- Carries the user's gripper on the last axis of a robot arm.
- Datum: the tool face, measured back into the arm.
- Tool side: ISO 9409-1-40-4-M6, with a 50 mm rim, a 25 mm recess, four M6 on a 40 mm circle and a 6 mm dowel hole.
- Arm side: a reducer's output face, 56 mm across, at 13 mm. In it is a 30 mm bore with a web at 22.5 mm, through which six M5 screws on a 20 mm circle come from behind and stand 8.5 mm proud.
- A 6 mm dowel stands 12 mm out of that face, 20 mm below the axis. A zero line lies above it.
- Load: 30 kg; 73 N m peak about the axis.
- Spray, IP67: no water may reach the bore.
- 400 a year.

Grippers are changed often, so the tool's threads must last. I turn the flange from quenched and tempered 42CrMo4 and blacken it; in spray it needs oil.

A 30 mm spigot, 9 mm long, centres it in the reducer and stops 0.5 mm short of the web, so the screws pull the 56 mm face tight. Six M5 at about 10 kN each hold 60 000 × 0.12 × 0.0215 = 155 N m by friction, twice the peak.

The M6 and dowel holes go right through the 13 mm plate, so water can reach the joint. An O-ring in the spigot stops it there. The M5 holes are blind and leave 2.3 mm under the 6 mm deep recess.

Of four reamed holes on the 40 mm circle, the lowest takes the reducer's dowel and the top one the tool's. A 3 mm notch in the edge faces the zero line.

The part in build123d (millimetres):

```python
"""Tool flange. The dark end of the arm. Six screws hold it from behind and one dowel clocks it; the hole opposite, at the notch, is the tool's.
The origin lies on the axis, 125 mm behind the tool face, which is at x = -125; +x runs back into the arm, and z points up to the notch."""

import math
from typing import NamedTuple
from build123d import *

class Seat(NamedTuple):
    """A round face or bore, milled from one side down to floor; inner leaves the middle, lead chamfers the mouth at top."""
    side: str
    d: float
    floor: float
    top: float
    at: tuple = (0, 0)
    inner: float = 0
    lead: float = 0


class Flat(NamedTuple):
    """A milled face or pocket between (u0, u1, v0, v1), with the cutter's corners; edge rounds its rim."""
    side: str
    span: tuple
    floor: float
    top: float
    r: float = 10
    edge: float = 0


class Pass(NamedTuple):
    """One straight pass of an end mill from a to b; r is the radius of its corner."""
    side: str
    a: tuple
    b: tuple
    d: float
    floor: float
    top: float
    r: float = 0


class Holes(NamedTuple):
    """Like holes that start at top. kind: drill, flat (flat-bottomed), ream or tap; sink: a countersink's diameter."""
    side: str
    spots: list
    d: float
    top: float
    depth: float
    kind: str = "drill"
    through: bool = False
    sink: float = 0
    fine: float = 0
    turn: Location = Location()


def polar(r, angle, at=(0, 0)):
    return (at[0] + r * math.cos(math.radians(angle)), at[1] + r * math.sin(math.radians(angle)))


def ring_of(count, circle, first=None, at=(0, 0)):
    """Places on a pitch circle; they straddle the first axis unless the first angle is given."""
    return [polar(circle / 2, (180 / count if first is None else first) + 360 * k / count, at) for k in range(count)]


def shrunk(span, by):
    return (span[0] + by, span[1] - by, span[2] + by, span[3] - by)


FLANGE_DISTANCE = 125
LEAD = 0.5
PLAY = 0.05
PITCH = {3: 0.5, 4: 0.7, 5: 0.8, 6: 1, 8: 1.25, 10: 1.5, 12: 1.75}
O_FLANGE = (27.5, 1.5)
R6_OUTPUT = 56
R6_FACE = -112
TOOL_RIM, TOOL_RECESS, TOOL_CIRCLE, TOOL_SPIGOT = (50, 6), (25, 6), 40, (30, 9)
TOOL_TAPS = Holes("-X", ring_of(4, TOOL_CIRCLE), 6, -FLANGE_DISTANCE, FLANGE_DISTANCE + R6_FACE, "tap", True)
TOOL_DOWELS = Holes("-X", ring_of(4, TOOL_CIRCLE, 90), 6, -FLANGE_DISTANCE, FLANGE_DISTANCE + R6_FACE, "ream", True)
FLANGE_TAPS = Holes("+X", ring_of(6, 20, 0), 5, R6_FACE + TOOL_SPIGOT[1], 10, "tap")
WAYS = {"X": Vector(1, 0, 0), "Y": Vector(0, 1, 0), "Z": Vector(0, 0, 1)}
CUT = Mode.SUBTRACT


def point(axis, spot, level):
    """The point at a level along an axis; spot gives the two other coordinates, in their order."""
    return Vector(*{"X": (level, *spot), "Y": (spot[0], level, spot[1]), "Z": (*spot, level)}[axis])


def sign(side):
    return 1 if side[0] == "+" else -1


def facing(side, spot, level):
    """A place whose z points toward a side."""
    return Location(Plane(point(side[1], spot, level), WAYS["Y" if side[1] == "X" else "X"], WAYS[side[1]] * sign(side)))


def mouths(holes, above=0):
    """The place of each hole's mouth, or so far above it."""
    return [holes.turn * facing(holes.side, spot, holes.top + sign(holes.side) * above) for spot in holes.spots]


def pitch(holes):
    return holes.fine or PITCH[holes.d]


def outline(*corners):
    """A sketch through corners (u, v) or (u, v, radius)."""
    points, turns = [Vector(*c[:2]) for c in corners], []
    for k, (corner, here) in enumerate(zip(corners, points)):
        back, on = (points[k - 1] - here).normalized(), (points[(k + 1) % len(points)] - here).normalized()
        r, half = corner[2] if len(corner) > 2 else 0, math.radians(back.get_angle(on)) / 2
        if r and half < math.pi / 2 - 1e-6:
            turns.append([here + back * (r / math.tan(half)), here + (back + on).normalized() * (r / math.sin(half) - r), here + on * (r / math.tan(half))])
        else:
            turns.append([here])
    with BuildSketch() as sketch:
        with BuildLine():
            for before, turn in zip(turns[-1:] + turns, turns):
                if (turn[0] - before[-1]).length > 1e-6:
                    Line(before[-1], turn[0])
                if len(turn) > 1:
                    ThreePointArc(*turn)
        make_face()
    return sketch.sketch


def oblong(u0, u1, v0, v1, r=0):
    return outline((u0, v0, r), (u1, v0, r), (u1, v1, r), (u0, v1, r))


def slot(a, b, wide):
    with BuildSketch() as sketch:
        SlotCenterPoint(((a[0] + b[0]) / 2, (a[1] + b[1]) / 2), b, wide)
    return sketch.sketch


def across(axis, level):
    return {"X": Plane.YZ.offset(level), "Y": Plane.XZ.offset(-level), "Z": Plane.XY.offset(level)}[axis]


def prism(axis, sketch, start, end, mode=Mode.ADD):
    """Extrudes a sketch along an axis, from one level to another."""
    return extrude(across(axis, min(start, end)) * sketch, abs(end - start), dir=WAYS[axis], mode=mode)


def turned(axis, profile, at=(0, 0), mode=Mode.ADD):
    """Revolves corners (radius, level) or (radius, level, corner radius) about an axis."""
    origin, out = point(axis, at, 0), WAYS["Y" if axis == "X" else "X"]
    return revolve(Plane(origin, out, out.cross(WAYS[axis])) * outline(*profile), Axis(origin, WAYS[axis]), mode=mode)


def stepped(outside, inside=()):
    """A turned profile from steps (diameter, from, to) of the outside and of the bore, both in rising order."""
    corners = [(d / 2, level) for d, *levels in outside for level in levels]
    return corners + ([(d / 2, level) for d, *levels in inside for level in levels][::-1] or [(0, outside[-1][2]), (0, outside[0][1])])


def broken(profile, size, *which):
    """The profile with the corners of these numbers chamfered."""
    out = []
    for k, here in enumerate(profile):
        near = [profile[k - 1], profile[(k + 1) % len(profile)]]
        out += [tuple(h + (n - h) * size / math.dist(here[:2], other[:2]) for h, n in zip(here[:2], other[:2])) for other in near] if k in which else [here]
    return out


def hole_profile(holes):
    """A hole's half section, from its mouth down. A blind thread is drilled three pitches deeper, a blind reamed hole 2 deeper."""
    r, depth, steps = holes.d / 2, holes.depth, []
    if holes.kind == "tap" and not holes.through:
        steps, r, depth = [(r, -depth), (r - pitch(holes) / 2, -depth)], r - pitch(holes) / 2, depth + 3 * pitch(holes)
    if holes.kind == "ream" and not holes.through:
        steps, r, depth = [(r, -depth), (r - 0.1, -depth)], r - 0.1, depth + 2
    mouth = [(holes.sink / 2, 0), (holes.d / 2, (holes.d - holes.sink) / 2)] if holes.sink else [(holes.d / 2, 0)]
    tip = 0 if holes.through or holes.kind == "flat" else 0.6 * r
    return [(0, 0), *mouth, *steps, (r, -depth), (0, -depth - tip)]


def cutter(cut):
    """The solids that a seat, a flat, a pass or a set of holes takes away."""
    with BuildPart() as tool:
        if isinstance(cut, Flat):
            prism(cut.side[1], oblong(*cut.span, cut.r), cut.floor, cut.top)
            if cut.edge:
                prism(cut.side[1], oblong(*shrunk(cut.span, -cut.edge - 1), cut.r), cut.top, cut.top + sign(cut.side))
                fillet([edge for face in tool.faces() for rim in face.inner_wires() for edge in rim.edges()], cut.edge)
        elif isinstance(cut, Pass):
            prism(cut.side[1], slot(cut.a, cut.b, cut.d), cut.floor, cut.top)
            if cut.r:
                fillet(tool.faces().sort_by(Axis((0, 0, 0), WAYS[cut.side[1]] * sign(cut.side)))[0].edges(), cut.r)
        elif isinstance(cut, Seat):
            r = cut.d / 2
            mouth = [(r, cut.top - sign(cut.side) * cut.lead), (r + cut.lead, cut.top)] if cut.lead else [(r, cut.top)]
            turned(cut.side[1], [(cut.inner / 2, cut.top), (cut.inner / 2, cut.floor), (r, cut.floor), *mouth], cut.at)
        else:
            turned("Z", hole_profile(cut))
    return [tool.part.moved(place) for place in mouths(cut)] if isinstance(cut, Holes) else [tool.part]


def machine(*cuts):
    add([solid for cut in cuts for solid in cutter(cut)], mode=CUT)


FLANGE_STEP, FLANGE_BACK, FLANGE_GROOVE = -FLANGE_DISTANCE + TOOL_RIM[1], FLANGE_TAPS.top, (O_FLANGE[0], R6_FACE + 4, R6_FACE + 6)
FLANGE_PROFILE = broken([*stepped([(TOOL_RIM[0], -FLANGE_DISTANCE, FLANGE_STEP), (R6_OUTPUT, FLANGE_STEP, R6_FACE), (TOOL_SPIGOT[0] - PLAY, R6_FACE, FLANGE_GROOVE[1]), FLANGE_GROOVE,
                                   (TOOL_SPIGOT[0] - PLAY, FLANGE_GROOVE[2], FLANGE_BACK)])[:-1],
                         (0, TOOL_RECESS[1] - FLANGE_DISTANCE), (TOOL_RECESS[0] / 2, TOOL_RECESS[1] - FLANGE_DISTANCE), (TOOL_RECESS[0] / 2, -FLANGE_DISTANCE)], LEAD, 0, 2, 9, 13)
FLANGE_NOTCH = Pass("+X", (0, R6_OUTPUT / 2 + 0.5), (0, R6_OUTPUT / 2 + 4), 3, FLANGE_STEP - 0.2, R6_FACE)  # it faces a line on the reducer when axis 6 stands at zero

with BuildPart() as part:
    turned("X", FLANGE_PROFILE)
    machine(TOOL_TAPS, TOOL_DOWELS, FLANGE_TAPS, FLANGE_NOTCH)

result = part.part
```
